A robot gripper has to lift machine vises out of a full shelf. Design the finger; the gripper has two alike. Datum: the jaw's top face, midway between its two M8 threads and 25 mm from its outer end, with x outward along the stroke.

The jaw has M8 threads at x = ±12 and 6 mm pins at (-20, 8) and (20, -8), standing 8 mm out. With the jaws fully open, the vise's side is 60.5 mm inboard of the datum; each jaw closes by up to 40 mm. The vise's end stands 26 mm above the jaw's face. In its side are two 6.1 mm coned holes, 36 and 90 mm above that face, at mid-width, 7 mm deep. The vise stands on the shelf, whose top lies 23 mm below the middle of these holes. The next vise on the shelf is 67 mm away.

A jaw pushes with up to 750 N. Vise and work weigh 25 kg and must not swing or slip, even if the grip weakens. Coolant and chips are everywhere. 120 a year.

The finger must pass between two vises, so it is an L: a foot on the jaw and a slim blade beside the vise. It is milled from a block of 6061-T6 and anodised.

The foot is 22 mm high, which keeps it 4 mm short of the next vise's end, under which it reaches. The blade is 18 mm thick, 42 wide and 100 high. Its width leaves 23 - 21 = 2 mm to the shelf below. Fully open, it leaves 17.5 mm to its own vise and 31.5 mm to the next one.

If all 750 N acted at the upper hole, the blade's root would see 750 x 68 = 51 N m. On 42 x 18² / 6 = 2,268 mm³ that is 22 MPa, and the tip gives way by less than 0.1 mm.

Two reamed holes, 10 mm deep, take 6 mm steel pins that stand 6 mm out and enter the vise's coned holes. The pins carry the weight by their shape, so it doesn't hang on friction, and two of them stop the vise from tilting. The M8 heads are sunk 7 mm into the foot and stand 1 mm out of it.

The part in CadQuery (millimetres):

```python
"""Vise finger. A slim blade that goes in between two vises; its pins enter holes in the vise's side, and hold it every way."""

import math
import cadquery as cq

CLEARANCE = {8: 9}
COUNTERBORE = {8: 15}
DRILL_POINT = 140


def ream(size, depth):
    """What a reamed hole takes away, with its mouth at the origin and its floor toward +z."""
    r, pilot, deep = size / 2, (size - 0.2) / 2, depth + 1
    tip = deep + pilot / math.tan(math.radians(DRILL_POINT / 2))
    return (
        cq.Workplane("XZ")
        .polyline([(0, 0), (r, 0), (r, depth), (pilot, depth), (pilot, deep), (0, tip)])
        .close()
        .revolve(360, (0, 0, 0), (0, 1, 0))
    )


DOWEL = (6, 16)
FINGER = (50, 42, 45)
FINGER_BOLTS = [(-12, 0), (12, 0)]
BLADE, BLADE_FOOT, BLADE_PIN, BLADE_PINS = (18, 100), 22, (6, 16), [(0, 36), (0, 90)]  # of the fingers that take vises: thick, long
FINGER_DOWELS = [(-20, 8), (20, -8)]
BLADE_FACE, BLADE_PIN_SUNK = -FINGER[0] / 2 - BLADE[0], 10

recess = (
    cq.Workplane("XY")
    .box(64, 64, BLADE[1] - BLADE_FOOT, centered=(False, True, False))
    .translate((-FINGER[0] / 2, 0, BLADE_FOOT))
)

finger = (
    cq.Workplane("XY")
    .box(FINGER[0] + BLADE[0], FINGER[1], BLADE[1], centered=(False, True, False))
    .translate((BLADE_FACE, 0, 0))
    .edges("|Y")
    .fillet(2)
    .cut(recess)
    .copyWorkplane(cq.Workplane("XY", origin=(0, 0, BLADE_FOOT)))
    .pushPoints(FINGER_BOLTS)
    .cboreHole(CLEARANCE[8], COUNTERBORE[8], 7)
)

pin_hole = ream(BLADE_PIN[0], BLADE_PIN_SUNK).rotate((0, 0, 0), (0, 1, 0), 90)
for y, z in BLADE_PINS:
    finger = finger.cut(pin_hole.translate((BLADE_FACE, y, z)))

dowel_hole = ream(DOWEL[0], DOWEL[1] / 2 + 1)
for x, y in FINGER_DOWELS:
    finger = finger.cut(dowel_hole.translate((x, y, 0)))

result = finger
```
